Two of these hold a 20 x 20 mm slotted rail above the lid of an instrument case, so 24 a year. Datum: middle of the foot on the lid's top face, x along the rail.

The rail's underside is at z = 20. Its slot is 9 mm wide at the face and narrows at 45 degrees to 6.2 mm. An M5 hammer nut can sit in it, and its screw must be reachable from below through the lid. The lid has M3 holes at y = ±23, a slot of 16 x 10.5 mm in the middle with its length along x, and at one foot an opening of 11 x 7 mm at y = 14.5. A motor lead comes in from the side along x and goes down through the slot. A switch lead with a plug of 9.8 x 5.7 mm passes the other opening from above. The case's side walls begin at y = ±35. The case, 8 N, hangs from the feet when the rail is lifted. The feet are in full view.

At 24 a year a PETG print costs no tooling, and it can hold passages that would take a mill several set-ups. The foot is printed on its end, so the layers follow its outline and no layer joint runs across the flanks.

It is 70 mm wide, so it spreads its load over the lid right up to the case's walls. It is 20 mm long. The flanks sweep down to a 4 mm base in a 16 mm radius, which leaves room for the M3 heads at y = ±23.

A 10.5 mm well rises from the lid's slot to a 5 mm roof. An M5 button head of 9.5 mm passes up it with its key. Two keys on top, 1.2 mm high, lie in the slot's mouth and stop the foot from twisting, with a gap between them for the nut. A three-cornered window lets the motor lead in from the side. Both feet have the 11 x 7 mm passage, so there is only one part to print.

The part in OpenSCAD (millimetres):

```openscad
// Foot.

$fn = 96;
eps = 0.01;

EDGE_R = 1;
CLEAR_M3 = 3.4;  // clearance holes for M3, M5
CLEAR_M5 = 5.5;
RAIL = 20;
SLOT_MOUTH = 9;
FOOT_L = 20;
FOOT_W = 70;
FOOT_H = 20;
FOOT_BASE = 4;
ARCH_W = 24;
ARCH_SILL = 3.5;
ARCH_TOP = 15;
ARCH_R = 3;
FOOT_SCREW_Y = 23;
FOOT_SPOT = 6.5;
FOOT_ROOF = 5;
WAY_L = 16;  // way for the motor lead and the hexagon key, through foot and lid
WAY_W = 10.5;
HOME_WAY = [11, 7, 1.5];  // way for the home switch's lead; it passes a 3-way JST XH plug, 9.8 x 5.7
HOME_WAY_Y = 14.5;
KEY_H = 1.2;  // keys that locate a foot in the rail's slot
KEY_L = 5;

flank = FOOT_H - FOOT_BASE;

function arc(c, r, from, to, n) =
    [for (i = [0:n]) let (a = from + (to - from) * i / n) c + r * [cos(a), sin(a)]];

// Extrudes a profile drawn in y and z along x, centred.
module along_x(length) {
    rotate([90, 0, 90]) linear_extrude(length, center = true) children();
}

// Two keys on z = 0 that lie in the mouth of a rail's slot along x, with room for a hammer nut between them.
module slot_keys(long) {
    half = (SLOT_MOUTH - 0.4) / 2;
    gap = long / 2 - KEY_L;
    difference() {
        along_x(long)
            polygon([[-half, -eps], [half, -eps], [half, 0], [half - KEY_H, KEY_H],
                     [KEY_H - half, KEY_H], [-half, 0]]);
        rotate([90, 0, 0])
            linear_extrude(2 * half + 2 * eps, center = true)
                polygon([[KEY_H - gap + 2 * eps, -2 * eps], [gap - KEY_H - 2 * eps, -2 * eps],
                         [gap + eps, KEY_H + eps], [-gap - eps, KEY_H + eps]]);
    }
}

module outline() {
    for (m = [0, 1])
        mirror([m, 0])
            polygon(concat(
                [[FOOT_W / 2, 0], [0, 0], [0, FOOT_H]],
                arc([RAIL / 2 + flank, FOOT_H], flank, 180, 270, 48),
                arc([FOOT_W / 2 - EDGE_R, FOOT_BASE - EDGE_R], EDGE_R, 90, 0, 24)
            ));
}

module arch() {
    half_angle = atan(ARCH_W / 2 / (ARCH_TOP - ARCH_SILL));
    crown = ARCH_TOP - ARCH_R / sin(half_angle);
    hull() {
        polygon([[-ARCH_W / 2, ARCH_SILL], [ARCH_W / 2, ARCH_SILL], [0, crown]]);
        translate([0, crown]) circle(ARCH_R);
    }
}

difference() {
    union() {
        along_x(FOOT_L) outline();
        translate([0, 0, FOOT_H]) slot_keys(FOOT_L);
    }

    along_x(FOOT_L + 2 * eps) arch();

    translate([0, 0, -eps])
        linear_extrude(ARCH_SILL + 2 * eps)
            hull()
                for (x = [-1, 1])
                    translate([x * (WAY_L - WAY_W) / 2, 0]) circle(d = WAY_W);
    translate([0, 0, -eps]) cylinder(h = FOOT_H - FOOT_ROOF + eps, d = WAY_W);
    translate([0, 0, -eps]) cylinder(h = FOOT_H + KEY_H + 2 * eps, d = CLEAR_M5);

    for (y = [-FOOT_SCREW_Y, FOOT_SCREW_Y])
        translate([0, y, 0]) {
            translate([0, 0, FOOT_BASE]) cylinder(h = FOOT_BASE, d = FOOT_SPOT);
            translate([0, 0, -eps]) cylinder(h = 2 * FOOT_BASE, d = CLEAR_M3);
        }

    translate([0, HOME_WAY_Y, -eps])
        linear_extrude(FOOT_H + 2 * eps)
            offset(r = HOME_WAY[2])
                square([HOME_WAY[0] - 2 * HOME_WAY[2], HOME_WAY[1] - 2 * HOME_WAY[2]], center = true);
}
```
